- Four of these bars, 48 mm apart, keep rope and driftwood out of a waterjet's intake in the bottom of a boat. We need 48 a year.
- Datum: the middle of the aft cross strap, at the hull's underside. The forward strap's middle is 593 mm ahead.
- Both straps are aluminium, 25 mm wide and 5 mm thick, flush with the underside and screwed up against the duct. Each has an opening of 11.5 × 7.5 mm midway across its width for this bar, long side fore and aft.
- The duct above has a slot 8 mm wide for each bar, from 13 mm behind the datum to 606 mm ahead. Its roof is 20.3 mm above the underside and supports the bar aft of 14 mm and forward of 489 mm. Between them is mostly open water.
- Load: 30 kPa of suction upward when weed covers the grate.
- Salt water, sand and knocks. Nothing may hang below the hull.

Suction on a 48 mm strip gives 1.44 N/mm over a free span of 475 mm. The bending moment is 1.44 × 475² / 8 = 40.6 N m. A bar 6 mm thick and 28 mm deep then sees 52 MPa in the middle.

That depth can't enter the duct's slots, so the top edge slopes down to 20 mm before each end. There the bar has 0.3 mm of play under the slot roof, so the tabs' welds carry the suction until the bar bends up against the roof. Without the roof's help the aft tab would take 394 N, which is 12 MPa on 1 mm of weld depth round its 32 mm edge. The bar would then see 76 MPa in the middle and 111 MPa at the foot of the forward slope. 5052-H32 yields at about 160 MPa, so it holds. The sloping corners are rounded to 30 mm.

The lower edge is flush with the hull between the straps and steps up 5 mm to pass over them. A tab 10 mm long drops into each strap for welding from below, and can be ground flush.

I laser cut the bar from 5052-H32 plate: the profile, steps and tabs come in one flat cut, and it welds to the aluminium straps. Paint follows welding.

CAD program (FreeCAD, mm):

```python
"""Grate bar. Its ends lie in slots of the duct; their tabs are welded into the straps from below, and ground flush.

X runs forward from a point 370.5 mm behind the datum, and Z up from the hull's underside."""

import FreeCAD as App
import Part
from FreeCAD import Vector

BOTTOM_T = 5
LAND = [(384, 88), (600, 126), (715, 126), (950, 88)]  # the mouth's rim passes through the keel, and lies flush with it
LAND_PLAY = 1  # filled with sealant
GRATE_T = 6
GRATE_H = 28
GRATE_END_H = 20
GRATE_TAB = 10
GRATE_STRAP_W = 25

GRATE_X = (LAND[0][0] - LAND_PLAY - GRATE_STRAP_W / 2, LAND[-1][0] + LAND_PLAY + GRATE_STRAP_W / 2)  # the middles of its straps

aft, fore = GRATE_X[0] - 9, GRATE_X[1] + 9
heel, toe = GRATE_X[0] + GRATE_STRAP_W / 2, GRATE_X[1] - GRATE_STRAP_W / 2

corners = [(aft, BOTTOM_T), (heel, BOTTOM_T), (heel, 0), (toe, 0), (toe, BOTTOM_T), (fore, BOTTOM_T),
           (fore, GRATE_END_H), (fore - 170, GRATE_END_H), (fore - 220, GRATE_H),
           (aft + 130, GRATE_H), (aft + 85, GRATE_END_H), (aft, GRATE_END_H)]
points = [Vector(x, -GRATE_T / 2, z) for x, z in corners]
bar = Part.Face(Part.makePolygon(points + points[:1])).extrude(Vector(0, GRATE_T, 0))

# the bends of the top edge, between its ends
bends = [e for e in bar.Edges
         if abs(e.CenterOfMass.y) < 0.01
         and e.CenterOfMass.z > GRATE_END_H - 0.01
         and aft + 1 < e.CenterOfMass.x < fore - 1]
bar = bar.makeFillet(30, bends)

tabs = [Part.makeBox(GRATE_TAB, GRATE_T, BOTTOM_T, Vector(x - GRATE_TAB / 2, -GRATE_T / 2, 0)) for x in GRATE_X]

result = bar.multiFuse(tabs).removeSplitter()
Part.show(result)
```
